Two rows of wire links meet back to back in the middle of a prong dog collar, and this plate joins them. From each side it takes two hooks of 3.2 mm round wire, 14 mm apart across the collar and bent to 2.6 mm inside radius. The hooks are fed in tip first and must then swing 60 degrees to either side of the plate's plane. The leash can put 400 N through the joint, shared by the two hooks of a row. It lies against a dog's coat, outdoors and often wet, so no sharp corners. We need 40,000 a year.

At 400 N this is a lightly loaded piece, so annealed 304 strip, 1.5 mm thick, is enough. Across two holes the plate keeps 13.9 × 1.5 mm of steel: 19 MPa.

The four holes are 3.8 mm, which gives the 3.2 mm wire room to be fed through and to swing. They stand 14 mm apart across the collar, to match the hooks. Between each hole and the plate's end there are 2.8 mm of steel, which fit inside the hook's 5.2 mm opening.

The plate is pierced and blanked flat. A punch wants webs of about 1.2 thicknesses, 1.8 mm here, and that sets the width: at 21.5 mm the side webs are 1.85 mm. The length is 22 mm. Corners are rounded to 3.5 mm, and tumbling takes the burr off before blackening.

The part in CadQuery (millimetres):

```python
"""Centre plate."""

import cadquery as cq

HINGE_HALF = 7
LINK_HOLE = 3.8
CENTRE_T, CENTRE_L, CENTRE_R, CENTRE_HOLE_X = 1.5, 22, 3.5, 6.3
CENTRE_W = 21.5  # wide enough for the punch's webs

CENTRE_HOLES = [(x, y) for x in (-CENTRE_HOLE_X, CENTRE_HOLE_X) for y in (-HINGE_HALF, HINGE_HALF)]

result = (
    cq.Workplane("XY")
    .box(CENTRE_L, CENTRE_W, CENTRE_T, centered=(True, True, False))
    .edges("|Z")
    .fillet(CENTRE_R)
    .faces(">Z")
    .workplane(origin=(0, 0, CENTRE_T))
    .pushPoints(CENTRE_HOLES)
    .hole(LINK_HOLE)
)
```
